- One of two contacts under a pool cleaner's dry box. A small current between them tells the controller that it is in the water.
- Datum: the box's outer face.
- The wall is 4.2 mm thick there, with a 3.25 mm hole. Round the hole, on the water's side, is a recess 6.8 mm across and 1.15 mm deep for a 3 × 1.5 mm O-ring.
- Inside, an M3 washer (0.5 mm), a nut (2.4 mm), a solder tag (0.3 mm) and a second nut (2.4 mm) go on it.
- The second contact is 18 mm away.
- Outside, it may stand up to 9 mm proud.
- In use it is wet with chlorinated water, at up to 20 kPa.
- It must be held from outside while the nuts are tightened.
- 100,000 a year.

The wet end must neither rust nor grow an insulating skin quickly, so the probe is stainless steel 316. It is a headed stud, and at this number it is cold headed from wire and thread rolled, with almost no waste.

The head is a hexagon, 9 mm across flats and 1.8 mm thick. It covers the 6.8 mm recess and still bears on the box 1.1 mm all round, so the O-ring is squeezed by a fixed (1.5 − 1.15) / 1.5 = 23% however hard the nut is turned. The flats take a spanner. The head itself is the contact; between the two probes 7.6 mm stays free even corner to corner.

The shank is 3 mm across and 11 mm long. Wall, washer, tag and two nuts add up to 9.8 mm, which leaves 1.2 mm beyond the last nut. It stays plain inside the O-ring, because a thread there could cut the rubber. The ring seals between the head and the floor of the recess, not on the shank.

The part in build123d (millimetres):

```python
"""Water probe."""

from functools import cache
from build123d import *

PIN_D = 3
PIN_COLLAR = (9, 1.8)
PIN_L = 11


def turned(*points):
    with BuildPart() as solid:
        with BuildSketch(Plane.XZ):
            Polygon(*points, align=None)
        revolve(axis=Axis.Z)
    return solid.part


def stud_pin():
    """Goes in from the water's side. Its M3 shank is plain inside the O-ring; z = 0 is the face of the collar that bears on the box."""
    r, (flats, collar_h) = PIN_D / 2, PIN_COLLAR
    with BuildPart() as pin:
        add(turned((0, 0), (r, 0), (r, PIN_L - 0.3), (r - 0.3, PIN_L), (0, PIN_L)))
        with BuildSketch():
            RegularPolygon(flats / 2, 6, major_radius=False)
        extrude(amount=-collar_h)
    return pin.part


@cache
def make_water_probe():
    with BuildPart() as pin:
        add(stud_pin())
    return pin.part


result = make_water_probe()
```
